Fingers must be kept out of the shoulder gears of a bench robot, from the outer side and the rim.

Datum: joint axis at x = y = 0, z = 0 on the side plate's outer face. The wheel is 90.7 mm over its tips and fills z 5.65 to 13.65. Its 40 mm hub goes on outward to a link plate that swings past at z = 18.95.

The pinion's axis is at y = -51.2. Its metal carrier is 6.65 mm high and up to 39.7 mm wide there, with a 20 mm tower up to z = 16.95. Below the pinion, the side plate has an open notch 27.04 mm wide, which widens to a 28.8 mm round about the pinion's axis. The servo's face lies in it at z = -2.85, and the servo's 28 mm horn and the pinion's hub turn there, up to z = 1.2.

Two M2.5 screws at x = ±17.3, y = -47.2 pass through the cover and clamp the carrier too, so their pull must not fade. The cover should show the joint's zero position, at which a notch in the link plate's round end stands at x = 0, y = -20.1. It meets grease, hands and 5 to 55 °C. Quantity: 100 a year.

At 100 a year a mould for a shell 116 mm long doesn't pay, so the cover is printed in ABS, with its flat outer face on the bed.

It is a 96.4 mm round with a lobe over the pinion. The 2.2 mm wall leaves 0.6 mm round the wheel's tips. The top is at 17.85 mm, 1.1 mm under the swinging link plate. The skin is 1.6 mm, and 0.7 mm over the tower.

Round the wheel the wall starts at z = 5.2, just below the teeth. At the lobe it goes on 2.5 mm below the plate's face, into the notch, and closes that gap.

ABS creeps under a screw head, so the two ears have 4 mm bores for steel sleeves that stand on the carrier and carry the clamping force. A 41 mm hole clears the hub, and a V groove at its edge is the zero mark.

CAD program (CadQuery, mm):

```python
"""Shoulder cover."""

import math
import cadquery as cq

PLATE_T = 6.35
HEAD_BORE = 4.9  # counterbore for an M2.5 cap screw
CORNER_R = 3.3  # milled inside corners
MARK_W = 1.2
MARK_L = 7
PANEL_W = 27
LUG_X = 17.3
UPPER_LUGS = [(s * LUG_X, 4) for s in (-1, 1)]
MODULE = 0.8
PINION_TEETH = 16
RATIO = {"base": 4, "shoulder": 7, "elbow": 7, "forearm roll": 3, "wrist pitch": 4, "tool roll": 1}
TEETH = {axis: PINION_TEETH * ratio for axis, ratio in RATIO.items()}
CENTRES = {axis: MODULE * (PINION_TEETH + teeth) / 2 for axis, teeth in TEETH.items()}
PINION_W = 8.4
SHOULDER_HUB_D = 40
BEARINGS = {"606": (6, 17, 6), "F696": (6, 15, 5), "6801": (12, 21, 5), "6001": (12, 28, 8), "6701": (12, 18, 4), "6700": (10, 15, 3)}
HUB_AT = 6.75
HUB_FLANGE_T = 0.8
HUB_STEP = 0.15
PINION_STEP = 0.2
INNER_AT = HUB_AT + HUB_FLANGE_T + HUB_STEP
PINION_AT = INNER_AT + BEARINGS["6701"][2]
OUTER_AT = PINION_AT + PINION_W + PINION_STEP
TURRET_TOP = OUTER_AT + BEARINGS["6700"][2]
CARRIER_H = 13
TURRET_D = 20
CARRIER_HEAD = [(5, -11), (20.6, 3.9), (16.5, 10)]  # half of a pitch carrier's head: chin, ear and waist
CARRIER_R = 2.5
STRAP_END_W = 12
CARRIER_PLAY, TURRET_GAP = 0.3, 0.2  # to the covers, beside a carrier and over it
SENSOR_SIZE = (24, 12)
SENSOR_PLAY = 0.2
SENSOR_RIM = 1
PITCH_SENSOR = (12, -6.5)
COVER_TOP, COVER_SKIN, COVER_EDGE = TURRET_TOP + 0.9, 1.6, 0.6
BIG_COVER_R = 48.2
COVER_WALL = 2.2
LOBE_R, EAR_R, EAR_BLEND = 16.7, 5.8, 2
LOBE_DROP = 2.5  # the lobe's wall goes on down between the side plate's legs
LIMITER_D, LIMITER_L = 4, 4  # steel sleeves in the ears carry the screws' pull to the carrier
EAR_SEAT = CARRIER_H + LIMITER_L - PLATE_T
SHOULDER_SKIRT_CUT = 5.2
SKIRT_FROM = -33.4


def level(z):
    return cq.Workplane("XY", origin=(0, 0, z))


def shifted(points, dy):
    return [(x, y + dy) for x, y in points]


def patch(xs, ys):
    """A rectangle between two x and two y."""
    return cq.Workplane("XY").center(sum(xs) / 2, sum(ys) / 2).rect(abs(xs[1] - xs[0]), abs(ys[1] - ys[0]))


def across(width):
    return -width / 2, width / 2


def bores(points, d, z0, z1):
    """Flat-bottomed holes along Z, as a tool to cut with."""
    return level(z0).pushPoints(points).circle(d / 2).extrude(z1 - z0)


def zero_mark(place, length=MARK_L):
    """A V groove from a place toward -Y, as a tool to cut with."""
    return cq.Workplane("XZ", origin=place).polygon(4, MARK_W).extrude(length)


def pitch_carrier_outline(axis, grow):
    """A head round the pinion, and a strap to the cross shaft with the sensor beside it."""
    x, y = PITCH_SENSOR[0], CENTRES[axis] + PITCH_SENSOR[1]
    length, width = (size / 2 + SENSOR_PLAY + SENSOR_RIM for size in SENSOR_SIZE)
    strap = [(x + width, y - length + SENSOR_RIM), (x + width, y + length), (-STRAP_END_W / 2, y + length)]
    points = [*CARRIER_HEAD, *strap, *[(-x, y) for x, y in CARRIER_HEAD[::-1]]]
    ear_x = CARRIER_HEAD[1][0] - 0.01
    outline = cq.Wire.makePolygon([cq.Vector(x, y, 0) for x, y in points], close=True)
    outline = outline.fillet2D(CORNER_R, [v for v in outline.Vertices() if abs(v.X) < ear_x])
    outline = outline.fillet2D(CARRIER_R, [v for v in outline.Vertices() if abs(v.X) > ear_x])
    return cq.Workplane("XY").add(outline).toPending().offset2D(grow)


axis = "shoulder"
radius = BIG_COVER_R
hub_d = SHOULDER_HUB_D
skirt_cut = SHOULDER_SKIRT_CUT

pinion, height = (0, -CENTRES[axis]), COVER_TOP - PLATE_T
ears = shifted(UPPER_LUGS, -CENTRES[axis])

# disc, pinion lobe and screw ears, blended where they meet
cover = (
    bores([(0, 0)], 2 * radius, -LOBE_DROP, height)
    .union(bores([pinion], 2 * LOBE_R, -LOBE_DROP, height))
    .union(bores(ears, 2 * EAR_R, -LOBE_DROP, height))
    .edges("|Z")
    .filter(lambda e: e.Center().y < -40 and abs(e.Center().x) < 22)
    .fillet(EAR_BLEND)
    .faces(">Z")
    .edges()
    .chamfer(COVER_EDGE)
)

# hollow under the skin
cover = cover.cut(bores([(0, 0)], 2 * (radius - COVER_WALL), -LOBE_DROP, height - COVER_SKIN))
cover = cover.cut(bores([pinion], 2 * (LOBE_R - COVER_WALL), -LOBE_DROP, height - COVER_SKIN))

# only the lobe's wall goes below the plate's face
low_y = pinion[1] - LOBE_R - 1
below = patch(across(2 * radius + 2), (low_y, radius + 1)).extrude(-LOBE_DROP)
below = below.cut(patch(across(PANEL_W - 0.6), (low_y, pinion[1])).extrude(-LOBE_DROP))
cover = cover.cut(below)

cover = cover.cut(bores([(0, 0)], hub_d + 1, 0, height))
cover = cover.cut(zero_mark((0, -hub_d / 2, height)))

# room for the carrier and its turret
carrier = pitch_carrier_outline(axis, CARRIER_PLAY).extrude(CARRIER_H + CARRIER_PLAY - PLATE_T)
cover = cover.cut(carrier.translate((*pinion, 0)))
cover = cover.cut(bores([pinion], TURRET_D + 2 * CARRIER_PLAY, 0, TURRET_TOP + TURRET_GAP - PLATE_T))

# screws
cover = cover.cut(bores(ears, LIMITER_D, 0, EAR_SEAT))
cover = cover.cut(bores(ears, HEAD_BORE, EAR_SEAT, height))

# skirt
cover = cover.cut(patch(across(2 * radius + 2), (SKIRT_FROM, radius + 1)).extrude(skirt_cut))

result = cover
```
